This is the middle section of a watertight 84 mm actuator can, and it holds the drive board and the cable entry. Measured rearward from its front joint face: the front housing offers a 73 mm bore, the board's underside lies at 4.5 mm on four M2 screws (radius 31.3, at 45° and every 90°), and a cover with a 69.15 mm spigot and a face seal at 70.5 to 73.5 mm diameter closes the rear. Eight M2.5 screws pass through on a 77.6 mm circle, the first at 22.5°, and a 2.5 mm dowel at radius 39.2, 90°. An M8 × 1 gland with an 11 mm hexagon and a 7 × 1 O-ring enters at 0°, where the housing and the cover each have a flat beside the joint, 0.8 mm deep and 1.5 mm wide, to clear the hexagon; a 34 × 13 × 1 mm thermal pad, centred 20 mm out at 90°, must cool the board's transistors. A 10 mm rotor boss reaches to 2.8 mm, and leads rise at 180°. IP67; 1,500 a year.

Sealing, cooling and board support meet in one ring, so I turn it from 6061-T6 bar, mill the floor and anodise it.

The gland sets the length. Its O-ring port is 8.6 mm across, 8.9 at the chamfered mouth, and 10.5 mm leaves 0.8 mm on each side of that. A flat 0.6 mm deep gives the hexagon its seat. Its corners, 12.7 mm across, can reach 1.1 mm past the band on each side, over the neighbours' flats.

The front spigot is 72.95 mm across and 3.3 mm long. Its groove leaves 0.78 mm for a 1 mm O-ring cord, a squeeze of 22%.

Milling leaves only what the board needs of the floor. Four lugs rise to 4.5 mm and blend into the wall. Beyond 12.5 mm from the axis, on the pad's side, a 2.2 mm shelf remains with its top at 3.7 mm. The gap to the board is 0.8 mm, so the 1 mm pad is squeezed by 0.2. The rest is open for the rotor's boss and the leads.

The dowel hole has 0.1 mm of room: the spigot centres, the dowel only sets the angle.

The part in FreeCAD (millimetres):

```python
"""Rear band."""

import math
import FreeCAD as App
import Part
from FreeCAD import Vector

BODY_R = 42
BAND_L = 10.5
FINE_SEAM = 0.15
LEAD_IN = 0.3
SLIP = 0.025  # off the radius of a spigot that is pushed in by hand
CLEAR = {2: 2.2, 2.5: 2.7, 3: 3.4}
BORE_R = 36.5
BAND_DOWEL_R = 39.2
BAND_DOWEL_ANGLE = 90
BAND_DOWEL_D = 2.5
DOWEL_ROOM = 0.1  # the spigots centre; the dowels only clock
REAR_SCREWS = 8
REAR_R = 38.8
REAR_FIRST = 22.5
REAR_M = 2.5
BAND_BORE_R, BAND_SPIGOT_L, BAND_PILOT_HOLE_R = 34.6, 3.3, 12
BAND_RELIEF_R, BAND_RELIEF_FROM, BAND_RELIEF_TO = 36.5, 5, 9
ORING_CORD = 1
ORING_GLAND = 0.78
ORING_GROOVE_W = 1.5
ORING_Z = -1.65
SHELF_Z, LUG_TOP, SHELF_EDGE, SHELF_CORNER = 1.5, 4.5, 12.5, 4.2
LUGS = 4
LUG_AT = 31.3
LUG_FIRST = 45
LUG_R = 3
BOARD_M = 2
PAD_T = 1
PAD_SQUEEZE = 0.2
GLAND_M = 8
GLAND_FLAT = 0.6
GLAND_RING_BORE, GLAND_PORT_L = 7, 1.4
GLAND_PORT_D = GLAND_RING_BORE + 2 * 0.8 * ORING_CORD
# Corners are (r, z), with the size of the chamfer if there is one
BAND_FRONT = [(BORE_R - SLIP, -BAND_SPIGOT_L, LEAD_IN), (BORE_R - SLIP, 0), (BODY_R, 0, FINE_SEAM)]
BAND_REAR = [(BODY_R, BAND_L, FINE_SEAM), (BAND_BORE_R, BAND_L, LEAD_IN), (BAND_BORE_R, LUG_TOP), (BAND_PILOT_HOLE_R, LUG_TOP)]
BAND_HOLLOW = [(BAND_PILOT_HOLE_R, SHELF_Z), (BAND_BORE_R, SHELF_Z), (BAND_BORE_R, -BAND_SPIGOT_L, LEAD_IN)]
FROM_REAR = App.Rotation(Vector(1, 0, 0), 180)


def polar(radius, angle):
    return Vector(radius * math.cos(math.radians(angle)), radius * math.sin(math.radians(angle)), 0)


def circle_of(radius, count, first=0):
    return [polar(radius, first + 360 * k / count) for k in range(count)]


def section(corners):
    """Half the section of a round piece, in the XZ plane."""
    points = [Vector(corner[0], 0, corner[1]) for corner in corners]
    outline = []
    for i, corner in enumerate(corners):
        point = points[i]
        if len(corner) > 2:
            for neighbour in (points[i - 1], points[(i + 1) % len(points)]):
                outline.append(point + (neighbour - point).normalize() * corner[2])
        else:
            outline.append(point)
    return Part.Face(Part.makePolygon(outline + outline[:1]))


def ring_section(inner, outer, z0, z1):
    return section([(inner, z0), (outer, z0), (outer, z1), (inner, z1)])


def turned(face):
    return face.revolve(Vector(0, 0, 0), Vector(0, 0, 1), 360)


def hole(d, depth, mouth=None):
    """A hole along +z, with a 90 degree mouth."""
    top = [(mouth / 2, 0), (d / 2, (mouth - d) / 2)] if mouth else [(d / 2, 0)]
    return turned(section([(0, 0), *top, (d / 2, depth), (0, depth)]))


def drill(part, cutter, places, z=0, from_rear=False):
    turn = FROM_REAR if from_rear else App.Rotation()
    for place in places:
        at = App.Placement(Vector(place.x, place.y, z), turn)
        part = part.cut(cutter.transformed(at.toMatrix()))
    return part


def arc(centre, radius, start, end):
    points = [centre + polar(radius, angle) for angle in (start, (start + end) / 2, end)]
    return Part.Arc(*points).toShape()


def band_room(below=None):
    """The bore of the rear band less the board's four lugs, which blend into the wall; only as far as y = below, if that is given."""
    blend_at, reach = BAND_BORE_R - SHELF_CORNER, LUG_R + SHELF_CORNER
    spread = math.degrees(math.acos((blend_at ** 2 + LUG_AT ** 2 - reach ** 2) / (2 * blend_at * LUG_AT)))
    # Direction from the centre of a blend to the centre of its lug, for a lug on +x
    to_lug = Vector(LUG_AT, 0, 0) - polar(blend_at, -spread)
    lean = math.degrees(math.atan2(to_lug.y, to_lug.x))
    centre = Vector(0, 0, 0)
    lugs = [LUG_FIRST + 360 * k / LUGS for k in range(LUGS)]
    if below:
        lugs = [a for a in lugs if a > 180]
        corner = math.degrees(math.asin((below - SHELF_CORNER) / blend_at))
        wall = 180 - corner
    else:
        wall = lugs[-1] + spread - 360
    edges = []
    for a in lugs:
        edges += [
            arc(centre, BAND_BORE_R, wall, a - spread),
            arc(polar(blend_at, a - spread), SHELF_CORNER, a - spread, a + lean),
            arc(polar(LUG_AT, a), LUG_R, a + 180 + lean, a + 180 - lean),
            arc(polar(blend_at, a + spread), SHELF_CORNER, a - lean, a + spread),
        ]
        wall = a + spread
    if below:
        right, left = polar(blend_at, corner), polar(blend_at, 180 - corner)
        up = Vector(0, SHELF_CORNER, 0)
        edges += [
            arc(centre, BAND_BORE_R, wall, 360 + corner),
            arc(right, SHELF_CORNER, corner, 90),
            Part.LineSegment(right + up, left + up).toShape(),
            arc(left, SHELF_CORNER, 90, 180 - corner),
        ]
    return Part.Face(Part.Wire(edges))


REAR_HOLES, LUG_HOLES = circle_of(REAR_R, REAR_SCREWS, REAR_FIRST), circle_of(LUG_AT, LUGS, LUG_FIRST)
BAND_DOWEL = polar(BAND_DOWEL_R, BAND_DOWEL_ANGLE)

band = turned(section(BAND_FRONT + BAND_REAR + BAND_HOLLOW))
band = band.cut(turned(ring_section(BORE_R - ORING_GLAND, BORE_R, ORING_Z - ORING_GROOVE_W / 2, ORING_Z + ORING_GROOVE_W / 2)))
band = band.cut(turned(ring_section(BAND_BORE_R, BAND_RELIEF_R, BAND_RELIEF_FROM, BAND_RELIEF_TO)))
# The floor is left as a shelf that cools the bridge, and as four lugs for the board
band = band.cut(band_room().translated(Vector(0, 0, LUG_TOP)).extrude(Vector(0, 0, PAD_SQUEEZE - PAD_T)))
band = band.cut(band_room(SHELF_EDGE).translated(Vector(0, 0, SHELF_Z)).extrude(Vector(0, 0, LUG_TOP - SHELF_Z)))
band = band.removeSplitter()
band = drill(band, hole(BOARD_M, LUG_TOP - SHELF_Z, BOARD_M + 0.4), LUG_HOLES, LUG_TOP, from_rear=True)
band = drill(band, hole(CLEAR[REAR_M], BAND_L), REAR_HOLES)
band = drill(band, hole(BAND_DOWEL_D + DOWEL_ROOM, BAND_L), [BAND_DOWEL])
# The gland's hexagon seats on a flat, and its O-ring in a port before the M8 x 1 thread
band = band.cut(Part.makeBox(2 * GLAND_FLAT, BODY_R, BAND_L, Vector(BODY_R - GLAND_FLAT, -BODY_R / 2, 0)))
gland = App.Placement(Vector(BODY_R - GLAND_FLAT, 0, BAND_L / 2), App.Rotation(Vector(0, 1, 0), -90))
band = band.cut(hole(GLAND_PORT_D, GLAND_PORT_L, GLAND_PORT_D + LEAD_IN).transformed(gland.toMatrix()))
band = band.cut(Part.makeCylinder(GLAND_M / 2, BODY_R - BAND_BORE_R, gland.Base, Vector(-1, 0, 0)))

result = band.removeSplitter()
Part.show(result)
```
